- One of two walls, 200 mm apart inside, that carry the fixed pivots of a swinging spray arm.
- Datum: x from the base's front edge, z from the base's underside. The wall stands on the base at z 20.
- Outside: two bearing housings at (320, 335) and (405, 490), with 82 mm spigots, 114 mm flanges and four M8 screws on a 98 mm circle. They must be square and in line with the opposite wall.
- Inside: a cylinder trunnion at (325, 686), with a 36 mm pilot, a 110 mm flange and M8 threads 70 × 58 apart, screwed from outside.
- Welded between the walls: a 20 mm foot plate on the base, and folded front and rear plates, 6 and 8 mm thick, flush with the walls' edges.
- Stops on the outside face: a lower one at (138, 66), leaning 24° forward, and an upper one facing forward at (484, 726). Each can push with 7.1 kN.
- Trunnion load: 1.5 kN.
- Wet. 200 a year.

Everything hangs on two bearing seats that must line up across a welded frame. The blank is laser-cut from 12 mm S235, and the 82 mm seats and the trunnion's 36 mm hole are bored only after welding, in line with the opposite wall's. A spot face 1 mm deep and 116 mm across gives each flange a true bearing surface.

The outline follows the loads. It cranks back by 31° between the two pivots and leaves at least 10 mm of plate beyond the upper flange. A toe runs forward to carry the lower stop. An ear rises to z 751 round the trunnion, and the rear edge reaches z 726 to back the upper stop.

The upper stop's push bends the wall most low down. Just above the toe, at z 160, 7.1 kN × 566 mm on 139 × 12 mm gives about 104 MPa, and the narrowest cut through the lower bearing's bore, with a lever of 391 mm, about the same. That is under half of S235's yield of 235 MPa. Large radii ease the throat and chin above the upper bearing. The trunnion's screw holes are countersunk on the outside.

The model, in CadQuery:

```python
"""Near side plate, drawn lying flat: y is the brief's z, and the outside face is at z = 12."""

from math import cos, radians, sin, tan
import cadquery as cq


def polar(length, angle):
    return cq.Vector(length * cos(radians(angle)), length * sin(radians(angle)))


SIDES = (-1, 1)
M8 = (8, 1.25)
CLEAR = {M8: 9}
LEAD_IN = 0.5
PIVOT_A, PIVOT_B = cq.Vector(320, 335), cq.Vector(405, 490)
KNUCKLE_AT = 275
LEAN = 21
UP = 90 + LEAN
PIVOT_K = PIVOT_A + polar(KNUCKLE_AT, UP)
BASE_T = 20
SIDE_T = 12
CRANK = 31
FRONT_KNEE, REAR_KNEE, NECK_X, BACK_X = cq.Vector(243, 348), cq.Vector(382, 315), 342, 494
NECK = cq.Vector(NECK_X, FRONT_KNEE.y + (NECK_X - FRONT_KNEE.x) / tan(radians(CRANK)))
BACK = cq.Vector(BACK_X, REAR_KNEE.y + (BACK_X - REAR_KNEE.x) / tan(radians(CRANK)))
TOE = cq.Vector(105, 66)
GUSSET_Z = 148
DECK_Z = 726  # the wall rises behind the upper stop as far as its axis, and braces its seat
EAR_X, EAR_Z, EAR_CHIN, EAR_THROAT, EAR_BACK = 251, 751, 628, 590, (375, 387)
FRONT_T = 6
KNEE_R = 100
NECK_R = 10
REAR_T, REAR_R = 8, 12
HAND_HOLE, HAND_HOLE_D = (445, 630), 32
MAIN_FLANGE = (114, 12)
MAIN_SPIGOT = 82
MAIN_PCD = 98
SPOT, SPOT_ROOM = 1, 2  # the faces under the flanges are milled after welding
TILT = 42.5
HEAD_AT = 158
YOKE_T = 36
TRUNNION_AT = HEAD_AT - YOKE_T / 2
PIVOT_T = PIVOT_K + polar(TRUNNION_AT, TILT)
TRUNNION_PILOT = 36
TRUNNION_HOLES = (70, 58)
EAR_SINK = 18  # ISO 10642 M8


def square(x, y):
    return [(i * x / 2, j * y / 2) for i in SIDES for j in SIDES]


def circle_of_four(centre, pcd, first):
    return [centre + polar(pcd / 2, first + 90 * k) for k in range(4)]


MAIN_HOLES = [p for pivot in (PIVOT_A, PIVOT_B) for p in circle_of_four(pivot, MAIN_PCD, 0)]
EAR_HOLES = [PIVOT_T + cq.Vector(*p) for p in square(*TRUNNION_HOLES)]


def round_corners(body, *corners):
    for point, radius in corners:
        p = cq.Vector(point)
        body = body.edges(cq.selectors.NearestToPointSelector((p.x, p.y, SIDE_T / 2))).fillet(radius)
    return body


throat, chin = (NECK_X, EAR_THROAT), (EAR_X, EAR_CHIN)
plate = (
    cq.Workplane("XY")
    .polyline([(TOE.x, BASE_T), (REAR_KNEE.x, BASE_T), REAR_KNEE, BACK, (BACK_X, DECK_Z), (EAR_BACK[1], DECK_Z), (EAR_BACK[0], EAR_Z), (EAR_X, EAR_Z),
               chin, throat, NECK, FRONT_KNEE, (FRONT_KNEE.x, GUSSET_Z), TOE])
    .close()
    .extrude(SIDE_T)
)
plate = round_corners(plate, (REAR_KNEE, REAR_R), (BACK, REAR_R + REAR_T), (NECK, NECK_R), (FRONT_KNEE, KNEE_R + FRONT_T), (throat, 45), (chin, 30),
                      ((FRONT_KNEE.x, GUSSET_Z), 20), (TOE, 5), ((BACK_X, DECK_Z), 3), ((EAR_BACK[1], DECK_Z), 20), ((EAR_BACK[0], EAR_Z), 20))

# Housing seats: spot face, then the bore with a chamfered mouth
plate = (
    plate.faces(">Z").workplane(origin=(0, 0, 0))
    .pushPoints([PIVOT_A, PIVOT_B])
    .circle((MAIN_FLANGE[0] + SPOT_ROOM) / 2)
    .cutBlind(-SPOT)
    .faces(">Z").workplane(offset=-SPOT, origin=(0, 0, 0))
    .pushPoints([PIVOT_A, PIVOT_B])
    .cskHole(MAIN_SPIGOT, MAIN_SPIGOT + 2 * LEAD_IN, 90)
)

plate = (
    plate.faces(">Z").workplane(origin=(0, 0, 0))
    .pushPoints([PIVOT_T]).hole(TRUNNION_PILOT)
    .pushPoints(MAIN_HOLES).hole(M8[0])
    .pushPoints([HAND_HOLE]).hole(HAND_HOLE_D)
    .pushPoints(EAR_HOLES).cskHole(CLEAR[M8], EAR_SINK, 90)
)

result = plate
```
